A toggle holds a circuit breaker's contacts closed. Its upper half is a pair of links, one on each side of the trip latch above and of a drive link at the knee.

Requirements for one link, with the breaker closed and measured from the latch's pin:

- The knee's pin is 37 mm away. Both pins are 8 mm across and 14 mm long, and turn in 8.1 mm eyes of the latch and the drive link, which are 6 mm thick.
- The knee goes 2.5 mm past centre and must then rest on a fixed 12 mm pin. That pin's axis is 14 mm from the knee's, square to the link.
- To close, a 10 mm pin strikes the opposite edge near the knee. At rest its axis is 13.5 mm from the link's centre line.
- Trip parts beside the pair leave 16 mm in all.
- During a short circuit the pair is compressed by an estimated 2 kN.

Quantity: 6,000 links a year.

The link has three jobs: it holds the pins 37 mm apart, carries 1 kN, and serves as the toggle's stop.

The stop sets its width. The fixed pin's axis is 14 mm from the knee and its radius is 6 mm, so the edge must lie 8 mm from the centre line. A link 16 mm wide with round ends does that, and leaves 0.5 mm to the closing pin on the other edge. A narrower link would let the knee travel further past centre.

Two links of 4 mm, with 0.2 mm of play on each side of the 6 mm parts, take up 14.4 of the 16 mm. They load the pins evenly from both sides. Stress is low: 1 kN on 8 x 3.5 mm of pin is 36 MPa.

The edges take a blow at every closing, from the closing pin and then from the stop, so the steel is 16MnCr5, case hardened. The outline is blanked. The holes are ground to 7.97 mm, so that the pins press in and turn only in the latch and the drive link.

The part in build123d (millimetres):

```python
"""Toggle link."""

import math
from functools import cache
from build123d import *

def polar(centre, radius, angle):
    return (centre[0] + radius * math.cos(math.radians(angle)), centre[1] + radius * math.sin(math.radians(angle)))


def heading(a, b):
    return math.degrees(math.atan2(b[1] - a[1], b[0] - a[0]))


SIDES = (-1, 1)
ORIGIN = (0, 0)
TIGHT = 0.03  # off the ground holes, so that the pins press in
TWIN_T = 4
LINK_W = 16
LINK_PIN = 8
TOGGLE_LINK = 37
CUT = Mode.SUBTRACT


def discs(d, *centres, mode=Mode.ADD):
    with Locations(*centres):
        Circle(d / 2, mode=mode)


def holes(d, *centres):
    discs(d, *centres, mode=CUT)


def limb(a, da, b, db=None, mode=Mode.ADD):
    """Two round ends and their common tangents: a lever's arm, or a slot."""
    db, way = db or da, heading(a, b)
    lean = math.degrees(math.acos((da - db) / 2 / math.dist(a, b)))
    a0, a1, b0, b1 = [polar(c, d / 2, way + s * lean) for c, d in ((a, da), (b, db)) for s in SIDES]
    add(Face(Wire([Edge.make_line(a0, b0), Edge.make_three_point_arc(b0, polar(b, db / 2, way), b1), Edge.make_line(b1, a1),
                   Edge.make_three_point_arc(a1, polar(a, -da / 2, way), a0)])), mode=mode)


def plain_link(length, t, hole):
    with BuildPart() as link:
        with BuildSketch():
            limb(ORIGIN, LINK_W, (length, 0))
            holes(hole, ORIGIN, (length, 0))
        extrude(amount=t)
    return link.part


@cache
def make_toggle_link():
    return plain_link(TOGGLE_LINK, TWIN_T, LINK_PIN - TIGHT)


result = make_toggle_link()
```
